Drone arms fold sideways at a joint, and one design has to serve as both of its sides. The datum is the centre of the joint face, with the arm's axis square to it. A carbon tube of 60 mm outside diameter comes from behind. The upright fold pin is 10 mm thick and lies in the face's plane, 48 mm to one side; it runs in bushes 12 mm across and 15 mm long. A 10 mm latch pin stands 17 mm behind the face and 47 mm to the other side, and a 10 mm thick lever swings round it at mid-height. A stay hook's M6 screw stands 25.5 mm back and 38 mm toward the fold pin. A lock sensor with an M5 x 0.5 thread looks up at the lever from the lug below it, 29 mm back and 41 mm to the latch's side. A spring clip that snaps over the lever's handle sits on that same side of the sleeve, on two M3 screws 60 and 72 mm back at mid-height. A 25 mm wire conduit passes through the middle. Rotor lift peaks at 808 N, 600 mm out. The joint turns 135° and needs a firm stop at both ends. Make 480 a year, for use in spray.

The joint sees 808 × 0.6 = 485 N m, and any play shows at the rotor, so it is milled from 7075, with both pin bores reamed in one set-up.

To serve both sides, the 76 mm height is split into four layers of 19 mm. This piece has knuckles in two of them; turned over, it fills the other two with 0.1 mm between. Flat faces meet when the arm is spread, and angled wings meet at 135°, so no separate stop is needed.

The tube is bonded 70 mm deep in a sleeve of 70 mm diameter, where the bending gives 40 MPa at most. Cross holes take pins that hold its angle. The latch lugs have a 10.4 mm slot for the lever. A 46 mm bore leads the conduit through, with a 2.5 mm chamfer where it bends. M6 threads on both faces suit either way up. Hard anodising resists wear.

CAD program (CadQuery, mm):

```python
"""Hinge half. Both halves of the folding joint are this piece, turned over. The joint face is x = 0."""

import math
import cadquery as cq

CORE = {3: 2.5, 4: 3.3, 5: 4.2, 6: 5, 8: 6.8}  # tap drills
PITCH = {3: 0.5, 4: 0.7, 5: 0.8, 6: 1, 8: 1.25}
LEAD_IN = 0.5


def polar(r, degrees):
    return r * math.cos(math.radians(degrees)), r * math.sin(math.radians(degrees))


TUBE_SEAT = 60.2
SLEEVE_D = 70
SLEEVE_FLATS = 68
HINGE_WAY = 46
WAY_CHAMFER = 2.5
DOWEL_D = 5
HINGE_L, HINGE_HEAD, HINGE_H, HINGE_FLOOR, HINGE_DOWEL = 90, 34, 76, 20, 80
FOLD, FOLD_Y, KNUCKLE_R, KNUCKLE_GAP, KNUCKLE_ROOM, WING = 135, 48, 11, 0.1, 16.4, 28
KNUCKLE, KNUCKLE_FLOOR = HINGE_H / 4, 27
PIN_D = 10
BUSH_D = 12
CORNER_R = 6.5  # inside corners of milled pieces
LATCH_AT, LUG_H, LUG_OUT = (17, -47), 30, -57
LEVER_T = 10
LEVER_PLAY = 0.4
SENSOR_AT = (29, -41)
CLIP_X = 66
CLIP_SCREWS = 6
STAY_AT = (25.5, 38)
STUD_TAP = 13


def upright(x, y):
    """The upright edge nearest to this point of the plan."""
    return cq.selectors.NearestToPointSelector((x, y, 0))


side, pin = SLEEVE_D / 2, (0, FOLD_Y)
wing_x, wing_y = polar(WING, 90 - FOLD / 2)
wing = (wing_x, FOLD_Y + wing_y)  # the wings meet when the arm is folded
knuckle_x, knuckle_y = polar(KNUCKLE_R, 90 - FOLD / 2)

half = (
    cq.Workplane("XY")
    .polyline([(0, -side), (HINGE_HEAD, -side), (HINGE_HEAD, FOLD_Y), wing, pin])
    .close()
    .extrude(HINGE_H / 2, both=True)
    .union(cq.Workplane("XY").center(*pin).circle(KNUCKLE_R).extrude(HINGE_H / 2, both=True))
    .edges("|Z")
    .edges(upright(0, FOLD_Y - KNUCKLE_R) + upright(knuckle_x, FOLD_Y + knuckle_y))
    .fillet(CORNER_R)
)

for z0, z1 in ((KNUCKLE, HINGE_H), (-KNUCKLE - KNUCKLE_GAP, KNUCKLE_GAP / 2)):  # room for the other half's knuckles
    room = (
        cq.Workplane("XY")
        .box(40, 50, z1 - z0, centered=False)
        .edges("|X")
        .fillet(4.5)
        .translate((KNUCKLE_ROOM - 40, KNUCKLE_FLOOR, z0))
    )
    half = half.cut(room)

lug = (
    cq.Workplane("XY")
    .polyline([(0, -side), (0, -47), (10, LUG_OUT), (HINGE_HEAD - 10, LUG_OUT), (HINGE_HEAD, -47), (HINGE_HEAD, -side)])
    .close()
    .extrude(LUG_H / 2, both=True)
)
lever_slot = cq.Workplane("XY").box(100, 30, LEVER_T + LEVER_PLAY).translate((0, -side - 15, 0))

sleeve_plane = cq.Workplane("YZ", origin=(HINGE_HEAD, 0, 0))
sleeve = (
    sleeve_plane.circle(SLEEVE_D / 2)
    .extrude(HINGE_L - HINGE_HEAD)
    .intersect(
        cq.Workplane("YZ", origin=(HINGE_HEAD, 0, 0))
        .rect(SLEEVE_FLATS, SLEEVE_FLATS)
        .extrude(HINGE_L - HINGE_HEAD)
    )
)

# tube seat and way, with their lead-ins
bore = (
    cq.Workplane("XY")
    .polyline([
        (0, 0),
        (0, HINGE_WAY / 2 + WAY_CHAMFER),
        (WAY_CHAMFER, HINGE_WAY / 2),
        (HINGE_FLOOR, HINGE_WAY / 2),
        (HINGE_FLOOR, TUBE_SEAT / 2),
        (HINGE_L - LEAD_IN, TUBE_SEAT / 2),
        (HINGE_L, TUBE_SEAT / 2 + LEAD_IN),
        (HINGE_L, 0),
    ])
    .close()
    .revolve(360, (0, 0), (1, 0))
)

half = half.union(lug).cut(lever_slot).union(sleeve).cut(bore)

top = cq.Workplane("XY", origin=(0, 0, HINGE_H / 2))
half = half.copyWorkplane(top).pushPoints([pin]).hole(BUSH_D, HINGE_H)
half = half.copyWorkplane(top).pushPoints([LATCH_AT]).hole(PIN_D, HINGE_H)
half = half.copyWorkplane(cq.Workplane("XY")).pushPoints([SENSOR_AT]).hole(5, LUG_H / 2)
half = half.copyWorkplane(top).pushPoints([(HINGE_DOWEL, 0)]).hole(DOWEL_D, HINGE_H)

# blind tapped holes: the drill goes three pitches deeper than the thread
for up in (1, -1):
    face = cq.Workplane(cq.Plane((*STAY_AT, up * HINGE_H / 2), (1, 0, 0), (0, 0, up)))
    half = (
        half.copyWorkplane(face)
        .pushPoints([(0, 0)])
        .cboreHole(CORE[6], 6, STUD_TAP, STUD_TAP + 3 * PITCH[6])
    )

half = (
    half.copyWorkplane(cq.Workplane("XZ", origin=(0, -SLEEVE_FLATS / 2, 0)))
    .pushPoints([(CLIP_X - CLIP_SCREWS, 0), (CLIP_X + CLIP_SCREWS, 0)])
    .hole(3, 6)
)

result = half
```
